This cover closes the gear room of a micro servo and mounts it by two M2 screws 28 mm apart on a plate with a 23.6 x 12.4 mm cut-out, the plate's face lying 1.9 mm above the cover's lower joint, from which all heights run. Inside, with x from the body's middle, wheels up to 10.04 mm across turn at x = -0.4 and 5.6 up to 4.1, and the motor's shaft at x = -6.3 ends at 1.6; above them a 9.36 mm output gear (x = 5.6) and a 3.84 mm pinion (x = -0.4) reach 6.8, a fixed 1.17 mm pin ends at 10.0, and an 8 x 2 mm ball bearing at 8.2 to 10.2 brings 96 N sideways. The output's tab, 1.6 mm wide, 4.85 mm in reach and at 6.8 to 8.0, must stop 90 degrees each side of +x against 0.34 N m; the 4.9 mm spline ends at 14.3 with 3 mm left clear, lips 0.6 mm high, of 5.15 mm radius about x = ±5.6, locate the cover from below, four 1.2 mm screws rise 4.3 mm at x = ±10.2, y = ±4.6, and the yearly need is 100,000.

One moulding in PA6-GF30 can hold the bearing, steady the pin, form the stops and carry the ears. The mould parts at the underside of the 2.4 mm ears, where the body is widest, and the shell's walls draft away from there.

The gear room has round ends of 5.2 mm radius. They slip over the lips with 0.05 mm a side, clear the wheels by about 0.16 mm and leave solid corners, where each screw cuts its thread in a 1 mm hole with 0.8 mm of plastic toward the gears.

Only the output gear and last pinion need height, so the flat deck stays at 6.7 and a tower with a small lobe rises over those two. The bearing's seat is 7.97 mm, a light press, and its roof is relieved by 0.1 over the inner ring. The tab runs in a half-round track that ends in two shoulders; at stall they bear 78 N on 0.86 mm², about 90 MPa, so they are for faults and not for daily use. A 1.2 mm blind hole traps the pin. Slots open the 2.1 mm ear holes to the tips.

CAD program (CadQuery, mm):

```python
"""Top cover. Here z runs from the servo's underside, so the cover's lower joint lies at z = 19."""

import math
import cadquery as cq

LENGTH, WIDTH, HEIGHT = 23.2, 12, 30
CORNER_R, EDGE_R, SMALL_R, SEAM_BREAK = 0.8, 0.4, 0.2, 0.1
DRAFT, TOWER_DRAFT = 0.6, 2
UPPER_SEAM = 19
DECK_Z = 25.7
TOWER_Z = 29.3
EAR_Z, EAR_THICK, EAR_SPAN, EAR_R = 20.9, 2.4, 32.2, 1.3
EAR_PITCH, EAR_HOLE, EAR_SLOT = 28, 2.1, 1  # micro servo bay: two 2 mm screws 28 apart
TOWER_D, CROWN_D, LOBE_D, CAP_D, WAIST_R = 11.4, 9.4, 5.7, 2.8, 0.5
PIP_AT, PIP_D = (13.4, 3.6), 0.8
WALL = 0.8
ROOM_R = WIDTH / 2 - WALL
FIT = 0.05
LEAD_IN = 0.3
SCREW_X = 10.2
SCREW_Y = 4.6
SCREW_PILOT = 1
PILOT_DEEP = 4.9
THRUST_HIGH = 0.2
END_PLAY = 0.2


class Gear:
    def __init__(self, module, teeth, shift, addendum):
        self.pitch_d = module * teeth
        self.tip_d = module * (teeth + 2 * (addendum + shift))


PINION_FORM, WHEEL_FORM = (0.5, 0.9), (-0.5, 1.1)
COARSE = 0.3
PINION_C, OUTPUT_GEAR = Gear(COARSE, 10, *PINION_FORM), Gear(COARSE, 30, *WHEEL_FORM)
OUTPUT_X = 5.6
MIDDLE_X = OUTPUT_X - (PINION_C.pitch_d + OUTPUT_GEAR.pitch_d) / 2
OUTPUT_AT = (OUTPUT_X, 0)
MIDDLE_AT = (MIDDLE_X, 0)
FACE_A = 0.7
FACE_B = 0.8
FACE_C = 1.8
FACE_OUT = 2.4
GEAR_GAP, GEAR_ROOM, BREAK = 0.3, 0.2, 0.1  # between wheels, round their tips, and on small edges
A_Z = UPPER_SEAM + THRUST_HIGH
B_Z = A_Z + FACE_A + GEAR_GAP
C_Z = B_Z + FACE_B + GEAR_GAP
OUT_Z = C_Z + FACE_C + GEAR_GAP
LONG_C = OUT_Z + FACE_OUT - C_Z
GRIP = 0.03
GEAR_BORE = 1.2
SHAFT_Z = 16
SHAFT_LONG = 13
BEARING_D = 8
BEARING_WIDE = 2
BEARING_Z = 27.2
OUTER_RING_BORE = 7
RING_RELIEF = 0.1
CROWN_HOLE = 5.1
STOP_WIDE, STOP_REACH, STOP_ROOM = 1.6, 4.85, 0.15  # the tab that meets the cover 90 degrees from centre
STOP_HIGH = BEARING_Z - GEAR_ROOM - OUT_Z - FACE_OUT
SCREWS = [(sx * SCREW_X, sy * SCREW_Y) for sx in (1, -1) for sy in (1, -1)]


def level(z, at=(0, 0)):
    return cq.Workplane("XY", origin=(*at, z))


def rounded_rect(length, width, r):
    return cq.Sketch().rect(length, width).vertices().fillet(r)


def section(points):
    """A closed (radius, z) outline, revolved about z."""
    return cq.Workplane("XZ").polyline(points).close().revolve(360, (0, 0, 0), (0, 1, 0))


def blind_hole(d, depth, lead_in):
    """A cored hole from z = 0 upward, with a chamfer at its mouth."""
    return section([(0, 0), (d / 2 + lead_in, 0), (d / 2, lead_in), (d / 2, depth), (0, depth)])


def rounded_boss(at, d, z0, z1):
    return level(z0, at).circle(d / 2).extrude(z1 - z0).faces(">Z").edges().fillet(SMALL_R)


ceiling, roof = DECK_Z - WALL, BEARING_Z + BEARING_WIDE
gear_roof = OUT_Z + FACE_OUT + GEAR_ROOM
stop_roof = gear_roof + STOP_HIGH

# shell and ears, widest where the mould parts under the ears
outline = rounded_rect(LENGTH, WIDTH, CORNER_R)
part = (
    level(EAR_Z)
    .placeSketch(outline)
    .extrude(DECK_Z - EAR_Z, taper=DRAFT)
    .faces(">Z")
    .edges()
    .fillet(EDGE_R)
)
skirt = (
    level(EAR_Z)
    .workplane(invert=True)
    .placeSketch(outline)
    .extrude(EAR_Z - UPPER_SEAM, taper=DRAFT)
    .faces("<Z")
    .edges()
    .chamfer(SEAM_BREAK)
)
ears = (
    level(EAR_Z)
    .placeSketch(rounded_rect(EAR_SPAN, WIDTH, EAR_R))
    .extrude(EAR_THICK, taper=DRAFT)
    .faces(">Z")
    .edges()
    .fillet(SMALL_R)
)
# blends over and under each ear
blend = (
    cq.Sketch()
    .rect(LENGTH - BREAK + 2 * SMALL_R, EAR_THICK + 2 * SMALL_R)
    .vertices()
    .circle(SMALL_R, mode="s")
)
blends = (
    cq.Workplane("XZ", origin=(0, 0, EAR_Z + EAR_THICK / 2))
    .placeSketch(blend)
    .extrude(WIDTH / 2 - CORNER_R, both=True)
)
part = part.union(skirt).union(ears).union(blends)
part = part.cut(level(EAR_Z).rarray(EAR_PITCH, 1, 2, 1).circle(EAR_HOLE / 2).extrude(EAR_THICK))
part = part.cut(level(EAR_Z).rarray(EAR_SPAN, 1, 2, 1).rect(EAR_SPAN - EAR_PITCH, EAR_SLOT).extrude(EAR_THICK))
part = part.union(level(EAR_Z + EAR_THICK - BREAK, PIP_AT).sphere(PIP_D / 2))

# tower over the output gear, with a lobe over the last pinion
tower_reach, lobe_reach = TOWER_D / 2 + WAIST_R, LOBE_D / 2 + WAIST_R
span = OUTPUT_X - MIDDLE_X
waist_x = MIDDLE_X + (span**2 + lobe_reach**2 - tower_reach**2) / (2 * span)
waist_y = math.sqrt(lobe_reach**2 - (waist_x - MIDDLE_X) ** 2)
# where the waist's arcs touch the tower and the lobe
tower_x = OUTPUT_X + (waist_x - OUTPUT_X) * TOWER_D / 2 / tower_reach
tower_y = waist_y * TOWER_D / 2 / tower_reach
lobe_x = MIDDLE_X + (waist_x - MIDDLE_X) * LOBE_D / 2 / lobe_reach
lobe_y = waist_y * LOBE_D / 2 / lobe_reach
tower = (
    level(DECK_Z - EDGE_R)
    .moveTo(tower_x, -tower_y)
    .threePointArc((OUTPUT_X + TOWER_D / 2, 0), (tower_x, tower_y))
    .tangentArcPoint((lobe_x, lobe_y), relative=False)
    .tangentArcPoint((lobe_x, -lobe_y), relative=False)
    .tangentArcPoint((tower_x, -tower_y), relative=False)
    .close()
    .extrude(TOWER_Z - DECK_Z + EDGE_R, taper=TOWER_DRAFT)
    .faces(">Z")
    .edges()
    .fillet(EDGE_R)
)
part = part.union(tower)
for at, d in ((OUTPUT_AT, CROWN_D), (MIDDLE_AT, CAP_D)):
    part = part.union(rounded_boss(at, d, TOWER_Z, HEIGHT))

# room for the wheels, the output gear and its pinion
part = part.cut(
    level(UPPER_SEAM).slot2D(2 * OUTPUT_X + 2 * ROOM_R, 2 * ROOM_R).extrude(ceiling - UPPER_SEAM, taper=DRAFT)
)
part = part.cut(level(ceiling, OUTPUT_AT).circle(STOP_REACH + STOP_ROOM).extrude(gear_roof - ceiling))
part = part.cut(
    level(ceiling, MIDDLE_AT)
    .circle(PINION_C.tip_d / 2 + GEAR_ROOM)
    .extrude(C_Z + LONG_C + END_PLAY - ceiling)
)

# the stop tab's track, which ends in two shoulders
track = (
    cq.Sketch()
    .circle(STOP_REACH + STOP_ROOM)
    .push([(-(STOP_WIDE + TOWER_D) / 2, 0)])
    .rect(TOWER_D, TOWER_D, mode="s")
)
part = part.cut(level(ceiling, OUTPUT_AT).placeSketch(track).extrude(stop_roof - ceiling))

# bearing seat, relieved over the inner ring, with a lead-in at both levels of its mouth
seat_r = (BEARING_D - GRIP) / 2
seat = [(0, ceiling), (seat_r, ceiling), (seat_r, roof), (OUTER_RING_BORE / 2, roof), (OUTER_RING_BORE / 2, roof + RING_RELIEF)]
seat += [(CROWN_HOLE / 2, roof + RING_RELIEF), (CROWN_HOLE / 2, HEIGHT), (0, HEIGHT)]
part = part.cut(section(seat).translate((*OUTPUT_AT, 0)))
cone = section([(0, 0), (seat_r + SMALL_R, 0), (seat_r - FIT, SMALL_R + FIT), (0, SMALL_R + FIT)])
stop_lead_in = cone.translate((*OUTPUT_AT, stop_roof)).intersect(
    level(ceiling, OUTPUT_AT).placeSketch(track).extrude(roof - ceiling)
)
part = part.cut(stop_lead_in).cut(cone.translate((*OUTPUT_AT, gear_roof)))

# blind holes with lead-ins: the middle shaft slides into its own, and the screws cut theirs
holes = [(MIDDLE_AT, GEAR_BORE, C_Z + LONG_C + END_PLAY, SHAFT_Z + SHAFT_LONG + GEAR_ROOM, LEAD_IN)]
holes += [(at, SCREW_PILOT, UPPER_SEAM, UPPER_SEAM + PILOT_DEEP, SMALL_R) for at in SCREWS]
for at, d, mouth, end, lead_in in holes:
    part = part.cut(blind_hole(d, end - mouth, lead_in).translate((*at, mouth)))

result = part
```
